Needed: 16,000 a year. A motor controller sits in a saddle on top of a drone's arm. This part is the lower half of the clamp, and two of them hold each controller.
- Datum: the arm's axis; z up.
- Arm: carbon tube, 50 mm outside diameter. It must not be scored or drilled here.
- Saddle: its flat underside is at z = 1 mm.
- Two M4 screws a band come up from below at 33 mm either side of the axis, through band and saddle into the controller. They are 45 mm long and must reach at least z = 38.
- Controller: 0.41 kg, with landings at 2 g and constant rotor vibration.
- The clamp has to keep its grip on a tube of slightly varying size.
- Rain, sun, spray chemicals.

The load is small, 0.41 kg at 2 g or 8 N shared by two bands. What matters is steady grip on a carbon surface, and 16,000 a year. I mould the band in PA6-GF30, which is stiff enough to clamp and softer than a metal strap against the tube.

It is a half ring bored to 50 mm, with a 3.5 mm wall and about 14 mm wide, its ends coned for draft. An ear on each side carries a 4.5 mm hole at 33 mm. The ears are 4 mm thick, close to the ring's wall, so the part cools evenly.

The band stops at z = -1 mm. That leaves 2 mm to the saddle, so the screws pull on the tube before the halves can meet, whatever the tube's tolerance. The heads bear at z = -5, and the 45 mm screws reach z = 40.

The same gap means that nothing stops the screws, and the ears take their whole pull in bending. They can't bear an M4's usual 2 N m. That pulls 2.5 kN at 4.5 mm from the ring, on a root of 12 x 4 mm with a section modulus of 32 mm³, which makes 350 MPa; moist PA6-GF30 breaks at about 100. So I limit these screws to 0.2 N m, set on a torque driver, which gives 250 N each and 35 MPa. At a friction of 0.2 a band then holds 100 N along the tube against its 4 N, which leaves room for creep. So light a pull won't keep a screw from turning under vibration, so the threads are set in medium thread-locker. The program notes both at the screws' holes, for the assembly drawing to repeat.

The model, in build123d:

```python
"""Controller band."""

from math import radians, sin, tan
from build123d import *

DRAFT = 1.5
CLEAR = {3: 3.4, 4: 4.5, 5: 5.5, 6: 6.6, 8: 8.4}
CUT = Mode.SUBTRACT
TUBE_D = 50
SPLIT = 1
BAND_W = 14
BAND_Y = 33


def outline(points, r=0):
    """A sketched polygon; its corners are rounded by r, or by a point's third number."""
    points = [(p[0], p[1], p[2] if len(p) > 2 else r) for p in points]
    if sum(a[0] * b[1] - b[0] * a[1] for a, b in zip(points, [*points[1:], points[0]])) < 0:
        points = points[::-1]
    corners = [rounded(Vector(a[:2]), Vector(b[:2]), Vector(c[:2]), b[2]) for a, b, c in neighbours(points)]
    edges = []
    for arc, following in zip(corners, [*corners[1:], corners[0]]):
        if arc[0] != arc[2]:
            edges.append(Edge.make_three_point_arc(*arc))
        edges.append(Edge.make_line(arc[2], following[0]))
    face = Face(Wire(edges))
    face.corners = points
    return face


def neighbours(points):
    return zip([points[-1], *points], points, [*points[1:], points[0]])


def rounded(a, b, c, r):
    """Start, middle and end of the arc of radius r in the corner b."""
    u, v = (a - b).normalized(), (c - b).normalized()
    half = radians(u.get_angle(v)) / 2
    return (b + u * (r / tan(half)), b + (u + v).normalized() * (r / sin(half) - r), b + v * (r / tan(half))) if r else (b, b, b)


def oblong(x0, x1, y0, y1, r=0):
    return outline([(x0, y0), (x1, y0), (x1, y1), (x0, y1)], r)


def disc(d, x=0, y=0):
    with BuildSketch() as sketch:
        with Locations((x, y)):
            Circle(d / 2)
    return sketch.face()


def inset(points, by):
    """An anticlockwise polygon with each side moved inward; corner radii follow."""
    moved = []
    for a, b, c in neighbours(points):
        u, v = Vector(b[0] - a[0], b[1] - a[1]).normalized(), Vector(c[0] - b[0], c[1] - b[1]).normalized()
        radius = [r and max(r - by * (1 if u.cross(v).Z > 0 else -1), 0.2) for r in b[2:]]
        moved.append((b[0] - by * (u.Y + v.Y) / (1 + u.dot(v)), b[1] + by * (u.X + v.X) / (1 + u.dot(v)), *radius))
    return moved


def pad(sketch, start, end, draft=0, on=Plane.XY, mode=Mode.ADD):
    """Extrudes a sketch between two heights over a plane; with draft, an outline narrows toward the end."""
    if draft:
        narrow = outline(inset(sketch.corners, abs(end - start) * tan(radians(draft))))
        return loft([on.offset(start) * sketch, on.offset(end) * narrow], ruled=True, mode=mode)
    return extrude(on.offset(min(start, end)) * sketch, abs(end - start), on.z_dir, mode=mode)


def turn(profile, on=Plane.XY, mode=Mode.ADD):
    """Revolves a profile of (radius, height) about the plane's normal."""
    return revolve(on * (Plane.XZ * outline(profile)), Axis(on.origin, on.z_dir), mode=mode)


def cone(d, start, end, draft=DRAFT, at=(0, 0), on=Plane.XY, mode=Mode.ADD):
    """A boss or core pin, d across at its start."""
    return turn([(0, start), (d / 2, start), (d / 2 - abs(end - start) * tan(radians(draft)), end), (0, end)], on.shift_origin(on.from_local_coords((*at, 0))), mode)


def tube_room(more=0.0):
    with BuildPart() as room:
        cone(TUBE_D + 2 * more, -300, 200, 0, on=Plane.YZ)
    return room.part


def barrel(x0, x1, r):
    """A sleeve round the tube, whose ends are coned for draft."""
    turn([(0, x0 - 1.5), (r, x0, 0.8), (r, x1, 0.8), (0, x1 + 1.5)], Plane.YZ)


def half_clamp(side):
    """Leaves the half on that side of the split, bored for the tube."""
    pad(oblong(-300, 200, -80, 80), side * SPLIT, -side * 60, mode=CUT)
    add(tube_room(), mode=CUT)


with BuildPart() as band:
    barrel(-BAND_W / 2, BAND_W / 2, 28.5)
    pad(oblong(-6, 6, -BAND_Y - 6, BAND_Y + 6, 5), 0, -5, 2)
    half_clamp(-1)
    for y in (-BAND_Y, BAND_Y):  # M4 screws: 0.2 N m at most, or the ears break; set in medium thread-locker
        pad(disc(CLEAR[4], 0, y), 0, -5, mode=CUT)

result = band.part
```
